A TT-size gear motor shows a shaft on both faces. One is part of the output gear; this piece is the other, and it also supports the inner end of the output line. Distances run outward from the case's middle, on the output axis.

- Joined to the output gear by a 2 mm steel pin, knurled to 2.1 mm at its ends, which must stop at 9 mm.
- A loose gear on the same pin has its face at 1.3 mm and needs a little end play.
- Case: floor at 8.1 mm, with a 7 mm bore through it. The bore carries under 2 N at 250 rpm, greased.
- Outside: 5.4 mm across, 3.7 mm over flats, from 10 to 18.4 mm.
- Beside it, on an axis 11.25 mm away, turns a gear 16.4 mm in diameter, between 3 and 4.6 mm.
- It drives nothing, so the only torque on it is bearing friction.
- Needed: 4,000 a year.

No driving torque passes through here, so a press fit on the knurled pin is enough. The piece is moulded in acetal, which runs well in the greased case.

The neighbouring gear's rim comes within 11.25 - 8.2 = 3.05 mm of the axis. The hub is therefore only 4.6 mm across, which leaves 0.75 mm of air and still about 1.2 mm of wall round the pin. It starts at 1.45 mm, 0.15 mm from the loose gear.

Past that rim there is room for an 8.6 mm flange, 1.2 mm thick, which takes thrust on the case floor with 0.15 mm of play. The mould parts at this flange and is gated there. The journal is 6.88 mm in the 7 mm bore.

The pin's bore is 1.96 mm and ends blind at 9 mm: pressing the pin home sets the length of the whole line without a gauge. The outer end is cored, up to a 1.2 mm web.

CAD program (build123d, mm):

```python
"""Stub shaft."""

from math import radians, tan
from build123d import *

UP = (Align.CENTER, Align.CENTER, Align.MIN)
DOWN = (Align.CENTER, Align.CENTER, Align.MAX)
CUT = Mode.SUBTRACT
DRAFT = 0.5
LEAD_IN = 0.3
CASE_T = 18.8
CASE_FLOOR = 1.3
SHAFT_D, SHAFT_FLATS, SHAFT_END, SHAFT_SHOULDER, SHAFT_HOLE = 5.4, 3.7, 18.4, 10, 1.6  # TT output shaft
SHAFT_WEB = 1.2  # the floor of the bore, on which the output pin's flat end stops
JOURNAL_BORE = 7  # the acetal shaft, greased, runs straight in the case at 250 rpm
RUNNING_PLAY = 0.12
END_PLAY = 0.15
JOURNAL_D = JOURNAL_BORE - RUNNING_PLAY
PIN_D = 2
PIN_GRIP = 0.04
OUTPUT_PIN_FOOT = -9
SECOND_FACE = (-1.3, 0.9)
GEAR_HUB_D, STUB_FLANGE_D, STUB_FLANGE_T = 4.6, 8.6, 1.2
CASE_INSIDE = CASE_T / 2 - CASE_FLOOR
THRUST_FACE = CASE_INSIDE - END_PLAY


def rise(height, angle=DRAFT):
    return height * tan(radians(angle))


def rounded_polygon(corners):
    """A face through corners (x, y) or (x, y, radius)."""
    with BuildSketch(mode=Mode.PRIVATE) as face:
        Polygon(*[c[:2] for c in corners], align=None)
        for x, y, *radius in corners:
            if radius:
                fillet(face.vertices().sort_by_distance((x, y, 0))[0], radius[0])
    return face.sketch


def turned(corners):
    """A solid of revolution about z through corners (r, z) or (r, z, radius)."""
    with BuildPart(mode=Mode.PRIVATE) as solid:
        with BuildSketch(Plane.XZ):
            add(rounded_polygon(corners))
        revolve(axis=Axis.Z)
    return solid.part


def flatted(diameter, flats):
    with BuildSketch(mode=Mode.PRIVATE) as section:
        Circle(diameter / 2)
        Rectangle(diameter + 1, flats, mode=Mode.INTERSECT)
    return section.sketch


def gear_bore(diameter, low, high):
    """A bore with a lead-in at its lower end."""
    return turned([(0, low), (diameter / 2 + LEAD_IN, low), (diameter / 2, low + LEAD_IN), (diameter / 2, high), (0, high)])


def shaft_end(start, pin_end):
    """Journal and flatted end of the output shaft, bored blind from start for the output pin, and cored from its end."""
    with BuildPart(mode=Mode.PRIVATE) as shaft:
        with Locations((0, 0, THRUST_FACE)):
            Cylinder(JOURNAL_D / 2, SHAFT_SHOULDER - THRUST_FACE, align=UP)
        extrude(Plane.XY.offset(SHAFT_SHOULDER) * flatted(SHAFT_D, SHAFT_FLATS), amount=SHAFT_END - SHAFT_SHOULDER, taper=DRAFT)
        chamfer(shaft.faces().sort_by(Axis.Z)[-1].edges(), LEAD_IN)
    with BuildPart(mode=Mode.PRIVATE) as bore:
        add(gear_bore(PIN_D - PIN_GRIP, start, pin_end))
        with Locations((0, 0, SHAFT_END)):
            depth = SHAFT_END - pin_end - SHAFT_WEB
            Cone(SHAFT_HOLE / 2, SHAFT_HOLE / 2 + rise(depth), depth, align=DOWN)
    return shaft.part, bore.part


start = END_PLAY - SECOND_FACE[0]
shaft, bore = shaft_end(start, -OUTPUT_PIN_FOOT)
with BuildPart() as stub:
    with Locations((0, 0, THRUST_FACE)):
        Cylinder(STUB_FLANGE_D / 2, STUB_FLANGE_T, align=DOWN)
    with Locations((0, 0, start)):
        Cone(GEAR_HUB_D / 2 - 0.1, GEAR_HUB_D / 2, THRUST_FACE - start, align=UP)
    add(shaft)
    add(bore, mode=CUT)

result = stub.part
```
